Two rails cross a steel cart under its work surface, and tie its sides together. 300 a year.

Origin: the middle of the rail's top; x runs across the cart.

- The side skins' inner faces are at x = ±186 mm. Each side has a top flange, 1.5 mm thick, that reaches inward to x = ±171.5 mm.
- Five aluminium bars lie on the rail, and the outer two on these flanges as well, so rail and flanges are level.
- Each bar is held from below by an M5 screw, at x = 0, ±75 and ±150 mm. The bars' slots may be half a millimetre out of place.
- On one of the two rails another M5 screw passes up at x = 125 mm, 10 mm ahead of that row.
- Worst load: a person leans with 500 N on the middle of one rail.
- A screwdriver must reach every screw from underneath.

The rail is a beam of 372 mm span with 500 N in the middle, so the moment is 500 x 372 / 4 = 46,500 Nmm. A channel of 1.5 mm DC01, 40 mm wide and 25 mm high, carries it. At the middle hole its section modulus is about 460 mm³, which gives 101 MPa against a yield of at least 140.

The channel opens downward, so the screws are in reach between its legs. It is laser-cut, bent and welded in.

The web ends at x = ±171.3 mm, 0.2 mm short of the sides' flanges, and lies level with them. Only the legs run on beneath the flanges to the skins. There they start 9 mm below the top, clear of the flanges and their bends.

The holes are 6.6 mm, so five bars can be lined up before their screws are tightened. Both rails get the sixth hole, which keeps them one part.

CAD program (CadQuery, mm):

```python
"""Top rail. Its web lies flush between the sides' top flanges; its legs run on under them to the skins."""

import cadquery as cq

BOTH = (-1, 1)
LOOSE = 6.6  # M5, where long pieces are lined up
CART_W = 375
SHEET = 1.5  # all bends have an inside radius of one thickness
POST_W = 16
OPENING = CART_W - 2 * POST_W
INSIDE = CART_W - 2 * SHEET
WELD_GAP = 0.2
RAIL_Y, RAIL_W, RAIL_H = (140, 760), 40, 25  # cross rails under the top
CELL = 25
WIDE = 3 * CELL
TOP_X = [WIDE * i for i in range(-2, 3)]
POST_X = 125
POST_Y = (130, 455)


def channel_block(width, height, top, r):
    """A block along the web, with its two long top edges rounded."""
    return (
        cq.Workplane("XY", origin=(0, 0, top))
        .rect(OPENING - 2 * WELD_GAP, width)
        .extrude(-height)
        .edges("|X and >Z")
        .fillet(r)
    )


half = RAIL_W / 2
rail = channel_block(RAIL_W, RAIL_H, 0, 2 * SHEET).cut(
    channel_block(RAIL_W - 2 * SHEET, RAIL_H - SHEET, -SHEET, SHEET)
)

legs = (
    cq.Workplane("XY", origin=(0, 0, -RAIL_H))
    .pushPoints([(0, s * (half - SHEET / 2)) for s in BOTH])
    .rect(INSIDE, SHEET)
    .extrude(RAIL_H - 6 * SHEET)
)
rail = rail.union(legs)

holes = (
    cq.Workplane("XY")
    .pushPoints([(x, 0) for x in TOP_X] + [(POST_X, POST_Y[0] - RAIL_Y[0])])
    .circle(LOOSE / 2)
    .extrude(-SHEET)  # the last one takes a post's screw, in the front rail
)
result = rail.cut(holes)
```
